- Passes the push of a lid's balance spring to the ram's rod, on an outdoor robot.
- Datum: the ram's foot pin, with the ram drawn in; heights along the ram.
- Ram body: 28 mm across, up to 219. A wider step ends at 44.
- Rod: 14 mm, ends at 250, runs out by 98 mm. A 6 mm pin crosses it at 241.
- The lid's fork takes that pin in a slot 20.4 mm wide. Its cheeks reach down to 228 as it turns.
- Spring round the ram: 41 mm outside, 33 mm inside, 230 mm free. It stands at 40 and must be 120 mm long here, pushing 270 N.
- So slender a spring bows unless its middle is guided.
- Rain and fingers must be kept off the rod.
- 100 a year.

The spring's length puts a collar at height 160. It is 40 mm across and 5 mm thick, with a short 32.4 mm step below it that centres the spring's end.

From there a skirt runs down to 80 and guides the spring past its middle. It is 31.5 mm outside, 0.75 mm from the coils, and 28.6 mm inside to slide over the ram. The wall is only 1.45 mm, which is enough because the spring's push doesn't pass through it. With the rod fully out, the skirt still covers 41 mm of the ram's body, so the rod is never bare.

Above the collar the sleeve narrows to a 20 mm neck, which enters the fork's slot. The neck's shoulder lies at 226, below the turning cheeks. The pin bears on the neck with 270 / (2 x 2.95 x 6) = 8 MPa.

I turn it from 6061-T6, boring it before the skirt is thinned, and anodise it. Chamfers at the foot lead it into the spring.

The model, in build123d:

```python
"""Ram sleeve. Brings the lid spring's push up to the rod's pin, and keeps rain and fingers off the rod. Bonded on, it keeps the spring captive when the pin is out; z = 0 is the ram's foot"""

from build123d import *

LEAD = 0.5  # lead-in chamfer
CAMERA_Z = 536
SHELF_TOP = CAMERA_Z - 13
LINER_Z = 858
FORK_PIN = 47
RAM_Y = 316
RAM_FOOT, RAM_EYE = (RAM_Y, SHELF_TOP + FORK_PIN), (RAM_Y, LINER_Z - FORK_PIN)
RAM_L = RAM_EYE[1] - RAM_FOOT[1]
RAM_D = 28
RAM_ROD = 14
RAM_SEAT = 40
RAM_SEAT_D = 40
LIFT_L = 120


def frame(origin, z_dir, x_dir=None):
    return Location(Plane(origin, x_dir=x_dir, z_dir=z_dir))


def through(places, d, reach=8):
    """Holes through a thin wall, to both sides of each place."""
    with Locations(*places):
        Cylinder(d / 2, 2 * reach, mode=Mode.SUBTRACT)


def section(points, plane=Plane.XZ):
    with BuildSketch(plane) as sketch:
        Polygon(*points, align=None)
    return sketch.sketch


def across(half, y=0, z=0):
    """The two mouths of a bore along x."""
    return [frame((s * half, y, z), (s, 0, 0)) for s in (1, -1)]


SLEEVE_Z, SLEEVE_TOP, SLEEVE_ROOM, SLEEVE_R, SLEEVE_BORE, NECK_BORE = RAM_SEAT + LIFT_L, RAM_L + 9, RAM_L - 20, 16.5, RAM_D + 0.6, RAM_ROD + 0.1
SLEEVE_LOW, SLEEVE_GUIDE = 80, 31.5  # a skirt guides the spring's middle, and stays on the ram's body at full stroke
SLEEVE_FOOT = [(SLEEVE_GUIDE / 2 - LEAD, SLEEVE_LOW), (SLEEVE_GUIDE / 2, SLEEVE_LOW + 2), (SLEEVE_GUIDE / 2, SLEEVE_Z - 6),
               (SLEEVE_R - 0.3, SLEEVE_Z - 4), (SLEEVE_R - 0.3, SLEEVE_Z), (RAM_SEAT_D / 2, SLEEVE_Z)]
SLEEVE_SIDE = [(RAM_SEAT_D / 2, SLEEVE_Z + 5), (SLEEVE_R, SLEEVE_Z + 5), (SLEEVE_R, SLEEVE_ROOM + 3), (SLEEVE_R - 2, SLEEVE_ROOM + 5), (10, SLEEVE_ROOM + 5), (10, SLEEVE_TOP - 1), (9, SLEEVE_TOP)]

inside = [(NECK_BORE / 2, SLEEVE_TOP), (NECK_BORE / 2, SLEEVE_ROOM), (SLEEVE_BORE / 2, SLEEVE_ROOM), (SLEEVE_BORE / 2, SLEEVE_LOW)]
with BuildPart() as part:
    revolve(section(SLEEVE_FOOT + SLEEVE_SIDE + inside), Axis.Z)
    through(across(0, 0, RAM_L)[:1], 6.1, 12)

result = part.part
```
